Between a winch shaft's shoulder and its crank arm lies this reinforcing piece, which shares the arm's grip on the shaft. The shaft has a 12.7 mm square, 6.5 mm long, with corners rounded to 15.9 mm. The arm is 5 mm thick and 23 mm wide, ends 15 mm behind the shaft axis, and starts to bend away from the shaft 17 mm in front of it. Arm and piece are joined for good, and an M12 nut clamps both against the shoulder, so together they must be thicker than the square is long. The worst torque is 50 Nm, in either direction. It is used outdoors, and 20,000 are needed a year.

With the arm alone, 5 mm of the square would carry 50 Nm at about 325 MPa on the flats, close to the yield of S355. A 2 mm web under the arm brings the whole 6.5 mm into use, and the pressure falls to about 250 MPa. The stack is then 7 mm, so the nut clamps it properly.

The piece is a short channel of 2 mm S355, made in a progressive die, welded to the arm and plated with it. Its sides, 9 mm high, stiffen the thin web. It is 30.2 mm wide outside, which leaves exactly 23 mm of flat between the bends, so the arm lies flush and does not ride up on the radii. The sides run 14 mm each way from the axis and stop short of the arm's bend. The web runs on to 17 mm behind the axis with a curved end. The square hole has 0.15 mm of play, so the crank slips on by hand.

The part in CadQuery (millimetres):

```python
"""Crank saddle."""

import cadquery as cq

BORE = 16
FLATS = 12.7
ARM_W = 23
SEAT_PLAY = 0.15
SADDLE_T, SADDLE_BEND, SADDLE_H, SADDLE_X, SADDLE_TAIL = 2, 1.6, 9, (-14, 14), 17
SADDLE_W = ARM_W + 2 * (SADDLE_BEND + SADDLE_T)


def seat_hole(depth):
    """The hole that takes a shaft's square."""
    square = cq.Workplane("XY").rect(FLATS + SEAT_PLAY, FLATS + SEAT_PLAY).extrude(depth)
    return cq.Workplane("XY").circle((BORE + SEAT_PLAY) / 2).extrude(depth).intersect(square)


def channel(x, width, height, t, bend):
    """A U section along x, standing on z = 0."""
    length = x[1] - x[0]
    outside = (
        cq.Workplane("XY", origin=(x[0], 0, 0))
        .box(length, width, height, centered=(False, True, False))
        .edges("|X and <Z")
        .fillet(bend + t)
    )
    inside = (
        cq.Workplane("XY", origin=(x[0], 0, t))
        .box(length, width - 2 * t, height, centered=(False, True, False))
        .edges("|X and <Z")
        .fillet(bend)
    )
    return outside.cut(inside)


def saddle_web():
    half = ARM_W / 2 - 1
    return (
        cq.Workplane("XY")
        .moveTo(SADDLE_X[0], half)
        .threePointArc((-SADDLE_TAIL, 0), (SADDLE_X[0], -half))
        .lineTo(SADDLE_X[1], -half)
        .lineTo(SADDLE_X[1], half)
        .close()
        .extrude(SADDLE_T)
    )


form = channel(SADDLE_X, SADDLE_W, SADDLE_H, SADDLE_T, SADDLE_BEND)
saddle = form.union(saddle_web()).cut(seat_hole(SADDLE_T))

result = saddle
```
